A ring slides 10.4 mm aft along three fixed posts to open the gills of an underwater robot. Each post needs a guide, fixed in the ring, that keeps the ring square. Stations are in mm along the post.

- Post: 7.85 mm across. Plain sleeve bushes, 8 bore, 10 outside, 8 long, are available.
- Ring, at rest: stations 45 to 61.5, with a 12 mm hole for the guide, which has a 0.4 mm lead-in behind. A groove round the ring, stations 47.5 to 58.5, lays the hole open, so that only a 2.5 mm flange in front and a 3 mm one behind hold the guide.
- Fixed stops: station 27 ahead and 98 behind, over the whole stroke.
- A return spring of 13.6 mm inside diameter surrounds the guide and presses on the ring's rear face.
- Two servos pull the ring aft on opposite sides, with up to 310 N each, 108 mm from its centre. If one pull comes first, the ring must not lock on its posts. Assume friction of 0.2.
- Sea water; 120 a year.

What settles this part is its length. A single pull 108 mm off centre locks any guide shorter than 2 × 0.2 × 108 = 43 mm, so the ring's own 16.5 mm is far too little. The room between the stops, less the stroke, is 60.6 mm; the guide takes 59 mm of it, with a bush in each end.

It is turned from drawn aluminium tube. The front 33.5 mm is 11.97 mm across and slides into the ring from behind, to be bonded there. Behind it a 13 mm shoulder rests on the ring's rear face, on the 0.1 mm that the hole's lead-in leaves, and leaves the spring 0.3 mm all round. So the bond must hold the guide by itself: the two flanges give it 190 mm², and the friction of a single pull, 2 × 0.2 × 310 × 108 / 59 = 227 N, loads that with 1.2 N/mm² even if one guide takes it all.

Each bush seat is 10 mm across and 8 mm deep, bored from its own end. Between them the bore is 9 mm and stays clear of the post. The thinnest wall, over the front bush, is 1 mm. The tube is anodised against sea water.

CAD program (build123d, mm):

```python
"""Guide tube. Z runs aft from its front end, which lies at station 28 when the ring is at rest."""

from build123d import *

SEAT_8 = 10
RING_X = 45
RING_L = 16.5
GUIDE_X = 28
GUIDE_L = 59
GUIDE_D = 13
GUIDE_SEAT = 12
GUIDE_BORE = 9
GUIDE_BUSH_L = 8
SPRING_X = RING_X + RING_L


def outline(points, plane=Plane.XY):
    """A closed sketch through points; an inner list is a smooth curve."""
    runs = [p if isinstance(p, list) else [p] for p in points]
    with BuildSketch(plane) as sketch:
        with BuildLine():
            for run, following in zip(runs, runs[1:] + runs[:1]):
                if len(run) > 1:
                    Spline(*run)
                if run[-1] != following[0]:
                    Line(run[-1], following[0])
        make_face()
    return sketch.sketch


def lathe(points):
    """The half section of a round piece about Z, from (radius, height) points."""
    return outline(points, Plane.XZ)


EDGE = 0.4
GUIDE_STEP = SPRING_X - GUIDE_X
GUIDE = [(GUIDE_SEAT / 2 - EDGE, 0), (GUIDE_SEAT / 2 - 0.015, EDGE), (GUIDE_SEAT / 2 - 0.015, GUIDE_STEP), (GUIDE_D / 2, GUIDE_STEP), (GUIDE_D / 2, GUIDE_L - EDGE), (GUIDE_D / 2 - EDGE, GUIDE_L)]
GUIDE_MOUTH = [(SEAT_8 / 2 + 0.3, 0), (SEAT_8 / 2, 0.3), (SEAT_8 / 2, GUIDE_BUSH_L), (GUIDE_BORE / 2, GUIDE_BUSH_L)]

with BuildPart() as guide:  # bushes over a length of 59 keep the ring from cocking under a one-sided pull
    revolve(lathe([*GUIDE_MOUTH[::-1], *GUIDE, *[(r, GUIDE_L - z) for r, z in GUIDE_MOUTH]]), Axis.Z)

result = guide.part
```
